Four guide rollers have to be held beside one tube of a lattice column, inside a welded steel cage that climbs it. Measure outward from the column's axis, square to its face, and upward from the cage's lower ring. The rollers' axes are 144.8 mm out, at heights of 34.5, 101.5, 379.5 and 446.5 mm. Each roller comes with an eccentric M12 stud, 12 mm on its plain shank, that needs a face 140 mm to the side of the face's middle; the tyre's middle is 20 mm beyond. The tube is 50.8 mm across, centred 92.4 mm out and 160 mm to the side. The cage's upper ring is 480.8 mm above the lower, and its shell passes 198.3 mm out at this place. A roller pushes outward with up to 3.5 kN. Annual need: 120.

The load goes from four studs into a shell close behind them, so a flat plate standing between the two rings does the job. It is laser-cut from 7.94 mm S355 and welded to rings and shell. Its outer edge at 198.2 mm just meets the shell.

The push acts 24 mm beside the plate's middle and bends it: 6 × 3,500 × 24 / (67 × 7.94²) = 119 MPa over the 67 mm between two rollers. That settles the thickness. The inner edge lies 122 mm out, which leaves 10 mm to the column's tube and 17 mm of steel beside each hole. Between the roller pairs nothing bears on the plate, so it narrows there to 26 mm. The inner corners are cut off at 22 mm.

The four holes are drilled in a jig to 12.1 mm, because the eccentrics turn in them when the rollers are set.

CAD program (OpenSCAD, mm):

```openscad
// Cage rib. X runs out from the column's axis, square to its face; Y runs up, from a level 145.47 above the cage's lower ring.

$fn = 96;

CHORD_D = 50.8;
TRUSS = 320;
FACE = TRUSS / sqrt(12);
FOOT_Z = -155;
FOOT_RING_T = 9.53;
CAGE_RING_T = 12.7;
CAGE_TOP = 345;
CAGE_LIP = [222, 3];
RIB_Z = FOOT_Z + FOOT_RING_T;
RIB_TOP = CAGE_TOP + CAGE_LIP[1] - CAGE_RING_T;
RIB_T = 7.94;
RIB_IN = 122;
RIB_WAIST = 172;
RIB_OUT = 198.2;
TRACK_D = 54;
TRACK_Z = [-111, -44, 234, 301];
TRACK_X = FACE + CHORD_D / 2 + TRACK_D / 2;
TRACK_HOLE = 12.1;  // for an M12 stud's plain shank

eps = 0.01;

// Round holes through the rib.
module holes(spots, d) {
    for (p = spots)
        translate([p[0], p[1], -eps])
            cylinder(d = d, h = RIB_T + 2 * eps);
}

half = [
    [RIB_OUT, RIB_Z],
    [RIB_IN + 22, RIB_Z],
    [RIB_IN, RIB_Z + 22],
    [RIB_IN, TRACK_Z[1] + 14],
    [RIB_WAIST, TRACK_Z[1] + 64]
];

module rib() {
    difference() {
        linear_extrude(height = RIB_T)
            polygon(concat(
                [for (i = [len(half) - 1 : -1 : 0]) half[i]],
                [for (p = half) [p[0], RIB_Z + RIB_TOP - p[1]]]
            ));
        holes([for (z = TRACK_Z) [TRACK_X, z]], TRACK_HOLE);
    }
}

rib();
```
